Design the swinging jaw of a small air gripper; the same piece must serve left and right. Datum: pivot axis, jaw open, x outward, z up.

- Pivot: 3 m6 dowel, in a slot 5.675 mm wide. The body leaves 3.36 mm round the axis on the inner side. Swing 17°.
- Drive: a piston's flat end, 9.95 mm across, at x = -0.75, centred on z = 14.5. It pushes outward 4.5 mm with up to 63 N and should be loaded near its centre.
- Stops on the body: open, x = 0.85 at z = 8 to 9.5; closed, a flat from (-2.7, -5.8) to (-2.4, -8.9).
- Return spring: 4.35 mm across, along x at z = -5.5, its end at x = 3.8, 12 to 19 N.
- Pad: back at x = 12.75, 25 × 20 mm, centred on z = -24, up to 35 N. Four studs on 11.5 × 9.5 mm, necks 3.9 × 1.65 mm, heads 4.9 mm, 4 mm long overall.
- Needed: 2,000 a year.

The spring's seat decides the material. A 4.55 mm pocket in a 5.55 mm arm leaves side walls of 0.5 mm, so I choose 7075-T6. The jaw is milled from square bar and hard anodised, because eye, tail and seat all slide.

The arm has 0.1 mm of side play in its slot. The eye is reamed to 3.07 mm and closes to about 3.045 under the coating, which leaves a running fit on the dowel.

A round of R2.5 on the tail, 15.6 mm above the pivot, meets the piston. Through the swing its contact moves from 1.1 mm above the piston's axis to just below it. Flats on the tail and heel meet the two stops.

Below the pivot the arm cranks outward to a paddle 20 mm wide and 4 mm thick. Its four 4 mm holes are counterbored 2.2 mm deep from behind, so the stud heads end almost flush with the paddle's back.

CAD program (CadQuery, mm):

```python
"""Jaw."""

from math import cos, radians, tan
import cadquery as cq

BODY_W = 26
LEAD = 0.3  # lead-in at the mouth of a hole, and on the edges of fork and arm
PIN_X = 8.75
SLOT_FLOOR_X = 9.6
OPEN_GAP = 35
ARM_T = 5.55  # 0.1 of side play is left once arm and slot are anodised
EYE_D, BOSS_R = 3.07, 3.2  # 0.04 to 0.05 of play on the dowel once the eye is hard anodised
JAW_L = 36.5  # pin to tip
PADDLE_W, PADDLE_T, PADDLE_CHAMFER = 20, 4, 0.3
NECK_R = 0.75
CRANK_TOP, CRANK_UNDER, CRANK_SLOPE = 4.25, 10, 11
CRANK_R, SHOULDER_R = 3.5, 1.8
HEEL_LEAN, HEEL_R = 22, 1.5
TAIL_BEND, TAIL_LEAN, TAIL_BEND_R, TAIL_TIP_R = 5, 10, 20, 1.1
CAM_R, CAM_RISE, CAM_FLANK = 2.5, 15.6, 35  # the round on the tail that the piston pushes
RELIEF_R, BOSS_LEAN = 3.5, 35  # inner edge of the tail
SEAT_D, SEAT_X, SEAT_DROP = 4.55, 3.8, 5.5  # pocket for the spring's end, deep so that the spring is long
STUD_PITCH_L, STUD_PITCH_W = 11.5, 9.5
STUD_CBORE_D = 6.5
STUD_HOLE_D, STUD_CBORE_DEPTH = 4, 2.2
PAD_L = 25
PAD_T = 4
PISTON_L = 7.95
PISTON_PLAY = 0.05  # of each piston from the middle, so that the open jaws rest on the body
BACK_X = BODY_W / 2 - PIN_X  # the open jaw's back is flush with the body's side
PADDLE_IN = OPEN_GAP / 2 + PAD_T - PIN_X
PADDLE_OUT = PADDLE_IN + PADDLE_T
PADDLE_TOP = CRANK_UNDER + NECK_R
PAD_DROP = JAW_L - PAD_L / 2
CAM_X = PISTON_PLAY + PISTON_L + CAM_R - PIN_X
STUDS = [(a * STUD_PITCH_L / 2, b * STUD_PITCH_W / 2) for a, b in ((-1, -1), (1, -1), (1, 1), (-1, 1))]


def slope(degrees):
    return tan(radians(degrees))


def boss_edge(lean, z):
    """The x at height z of a line that touches the jaw's boss on its inner side and leans outward going up."""
    return -BOSS_R / cos(radians(lean)) + z * slope(lean)


def jaw_outline():
    """The jaw seen along its pin. Its corners (x, z, radius) run from the paddle's tip up the back and down the inside."""
    rest_x = SLOT_FLOOR_X - PIN_X
    cam_corner = CAM_X - CAM_R / cos(radians(CAM_FLANK))
    tip_z = (BACK_X - cam_corner + TAIL_BEND * slope(TAIL_LEAN) + CAM_RISE * slope(CAM_FLANK)) / (slope(TAIL_LEAN) + slope(CAM_FLANK))
    knee_z = (boss_edge(-HEEL_LEAN, 0) - boss_edge(BOSS_LEAN, 0)) / (slope(BOSS_LEAN) + slope(HEEL_LEAN))
    corners = [
        (PADDLE_OUT, -JAW_L, 0),
        (PADDLE_OUT, -CRANK_TOP - (PADDLE_OUT - BACK_X) * slope(CRANK_SLOPE), SHOULDER_R),  # shoulder
        (BACK_X, -CRANK_TOP, CRANK_R),
        (BACK_X, TAIL_BEND, TAIL_BEND_R),
        (BACK_X - (tip_z - TAIL_BEND) * slope(TAIL_LEAN), tip_z, TAIL_TIP_R),  # tail
        (cam_corner, CAM_RISE, CAM_R),  # cam
        (rest_x, CAM_RISE - (rest_x - cam_corner) / slope(CAM_FLANK), RELIEF_R),  # open stop
        (rest_x, (rest_x - boss_edge(BOSS_LEAN, 0)) / slope(BOSS_LEAN), RELIEF_R),
        (boss_edge(BOSS_LEAN, knee_z), knee_z, BOSS_R),  # boss
        (boss_edge(-HEEL_LEAN, -CRANK_UNDER), -CRANK_UNDER, HEEL_R),  # heel, the closed stop
        (PADDLE_IN, -CRANK_UNDER, NECK_R),
        (PADDLE_IN, -JAW_L, 0),
    ]
    points = [cq.Vector(x, 0, z) for x, z, _ in corners]
    outline = cq.Face.makeFromWires(cq.Wire.makePolygon(points, close=True))
    for point, (_, _, radius) in zip(points, corners):
        if radius:
            corner = min(outline.Vertices(), key=lambda vertex: (vertex.Center() - point).Length)
            outline = outline.fillet2D(radius, [corner])
    return outline.outerWire()


def arm_rim():
    """The jaw's outline from the boss over the tail to the shoulder."""
    rim = []
    for edge in jaw_outline().Edges():
        center = edge.Center()
        if center.z > -BOSS_R - center.x / 2 and center.x < PADDLE_IN:
            rim.append(edge)
    return cq.Wire.assembleEdges(rim)


jaw = cq.Workplane("XZ").add(jaw_outline()).toPending().extrude(PADDLE_W / 2, both=True)

# the arm is thinned from both sides above the paddle
flank = (
    cq.Workplane("YZ")
    .moveTo(ARM_T / 2 + PADDLE_W, -PADDLE_TOP)
    .lineTo(ARM_T / 2 + NECK_R, -PADDLE_TOP)
    .tangentArcPoint((ARM_T / 2, -PADDLE_TOP + NECK_R), relative=False)
    .lineTo(ARM_T / 2, JAW_L - PADDLE_TOP)
    .lineTo(ARM_T / 2 + PADDLE_W, JAW_L - PADDLE_TOP)
    .close()
    .extrude(JAW_L, both=True)
)
jaw = jaw.cut(flank).cut(flank.mirror("XZ"))
jaw = jaw.faces(">X").edges("<Z or <Y or >Y").chamfer(PADDLE_CHAMFER)

# the arm's edges are chamfered, and lead it into the fork
rim = cq.Workplane(obj=arm_rim())
for side in (-1, 1):
    jaw = jaw.cut(
        cq.Workplane("XY", origin=(BACK_X, side * ARM_T / 2, 0))
        .polygon(4, 2 * LEAD)
        .sweep(rim, transition="transformed")
    )

# eye, spring seat and the holes for the pad's studs
for plane, y in (("XZ", -ARM_T / 2), ("ZX", ARM_T / 2)):
    jaw = jaw.copyWorkplane(cq.Workplane(plane, origin=(0, y, 0))).cskHole(EYE_D, EYE_D + 2 * LEAD, 90, ARM_T)
jaw = jaw.cut(
    cq.Workplane("YZ", origin=(SEAT_X, 0, -SEAT_DROP)).circle(SEAT_D / 2).extrude(-(SEAT_X + BOSS_R))
)
seat_mouth = (boss_edge(-HEEL_LEAN, -SEAT_DROP), 0, -SEAT_DROP)
jaw = jaw.edges(cq.selectors.NearestToPointSelector(seat_mouth)).chamfer(LEAD)
jaw = (
    jaw.copyWorkplane(cq.Workplane(cq.Plane((PADDLE_OUT, 0, -PAD_DROP), (0, 0, 1), (1, 0, 0))))
    .pushPoints(STUDS)
    .cboreHole(STUD_HOLE_D, STUD_CBORE_D, STUD_CBORE_DEPTH, PADDLE_T)
)
jaw = (
    jaw.copyWorkplane(cq.Workplane(cq.Plane((PADDLE_IN, 0, -PAD_DROP), (0, 0, 1), (-1, 0, 0))))
    .pushPoints(STUDS)
    .cskHole(STUD_HOLE_D, STUD_HOLE_D + 2 * LEAD, 90, PADDLE_T)
)

result = jaw
```
